- One of two folding blades on a drone rotor that turns clockwise, seen from above.
- Datum: the blade's pivot, 37 mm from the rotor's axis.
- Pivot: steel bush, 12 mm outside. Two 24 mm washers leave 12 mm between them for the root.
- A flat hub pillar stands 17 mm inboard of the pivot. The blade must swing past it, 90° either way.
- Each rotor lifts 69 N in hover at 2,600 rpm and 150 N at peak; unloaded, on a fully charged battery, it reaches 5,040 rpm.
- Room: tip no more than 460 mm from the rotor's axis.
- Sun, spray, humid heat.
- 8,000 a year, all alike in weight.

Equal weight at 8,000 a year points to injection moulding, and I take PA6-GF30 for its toughness and price.

The blade reaches 403 mm from the pivot, 440 from the rotor's axis. The chord is widest, 73 mm, at 116 mm out and narrows to 19 at the tip. The pitch falls from 17° to 6° as the air comes faster.

The root is 32 mm wide and round about the pivot, so it passes the pillar with 1 mm to spare. At 12 mm thick it would sink and form voids, so flutes 2.4 mm wide core it from both faces down to a 3.6 mm web. One flute runs round the eye.

In hover the blade pulls about 0.11 kg x 0.2 m x (272 rad/s)² = 1.6 kN. Over some 190 mm² beside the bush that is about 9 MPa on average, and several times more at the eye's edge. At 5,040 rpm the pull nearly quadruples, to 6 kN. That is the blade's limit, and needs an overspeed test.

The model, in build123d:

```python
"""Blade CW."""

import math
from functools import cache
from build123d import *

Z = (0, 0, 1)
CUT = Mode.SUBTRACT
ROOT_T = 12
ROOT_W = 32
BUSH_D = 12
BLADE_ROWS = [(14, 14.5, 29, 11.4, 0), (34, 15, 34, 6, 6), (58, 19, 47, 6, 14), (86, 25, 65, 5.9, 17), (116, 28, 73, 5.8, 16.5), (155, 27, 68, 5.7, 13.5),
              (205, 24, 58, 5.4, 11), (260, 20, 48, 4.8, 9), (315, 16, 39, 4, 7.5), (365, 11, 30, 3, 6.5), (403, 4, 19, 1.8, 6)]
FLUTE_W, FLUTE_PITCH, FLUTE_WEB, FLUTE_X = 2.4, 7, 3.6, (7, 30)


def drafted(sketch, height, angle):
    """Extrudes a sketch both ways from the parting plane, with draft."""
    with BuildPart() as block:
        extrude(sketch, height / 2)
        draft(block.faces() - block.faces().filter_by(Axis.Z), Plane.XY, angle)
        mirror(about=Plane.XY)
    add(block.part)


def chord_point(row, u, side=0):
    """(y, z) on a blade section, u of the chord behind the leading edge: on its back (1), face (-1) or mean line (0)."""
    span, lead, chord, thick, angle = row
    y = lead - u * chord
    half = 1.3 * (thick - 0.3) * math.sqrt(u) * (1 - u) + 0.45 * u
    camber = 0.12 * chord * u * (1 - u) * min(angle / 6, 1)
    return y, y * math.tan(math.radians(angle)) + camber + side * half


def aerofoil(row):
    stations = [1 - math.cos(math.pi * k / 14) for k in range(8)]
    points = [Vector(row[0], *chord_point(row, u, side)) for side, us in ((-1, stations[:0:-1]), (1, stations)) for u in us]
    return Face(Wire([Edge.make_spline(points, parameters=list(range(len(points)))), Edge.make_line(points[-1], points[0])]))


def round_nosed(r, length):
    """A half circle about the pivot, and a strip as wide that runs on along x."""
    with BuildSketch() as s:
        with BuildLine():
            Polyline((0, -r), (length, -r), (length, r), (0, r))
            ThreePointArc((0, r), (-r, 0), (0, -r))
        make_face()
    return s.sketch


def root_flutes():
    """Two straight flutes, and one that runs round the eye."""
    with BuildSketch() as s:
        add(round_nosed(1.5 * FLUTE_PITCH + FLUTE_W / 2, FLUTE_X[1]))
        add(round_nosed(1.5 * FLUTE_PITCH - FLUTE_W / 2, FLUTE_X[1]), mode=CUT)
        with Locations((sum(FLUTE_X) / 2, 0)), GridLocations(0, FLUTE_PITCH, 1, 2):
            Rectangle(FLUTE_X[1] - FLUTE_X[0], FLUTE_W)
    return s.sketch


@cache
def make_blade_ccw():
    with BuildPart() as p:
        drafted(round_nosed(ROOT_W / 2, ROOT_W / 2), ROOT_T, 2)
        loft([aerofoil(row) for row in BLADE_ROWS])
        Cylinder(BUSH_D / 2 + 0.1, ROOT_T, mode=CUT)
        flutes = extrude(Pos(0, 0, FLUTE_WEB / 2) * root_flutes(), ROOT_T / 2, dir=Z, taper=-1, mode=Mode.PRIVATE)
        add([flutes, flutes.mirror(Plane.XY)], mode=CUT)
    return p.part


@cache
def make_blade_cw():
    with BuildPart() as p:
        add(make_blade_ccw())
        mirror(about=Plane.XZ, mode=Mode.REPLACE)
    return p.part


result = make_blade_cw()
```
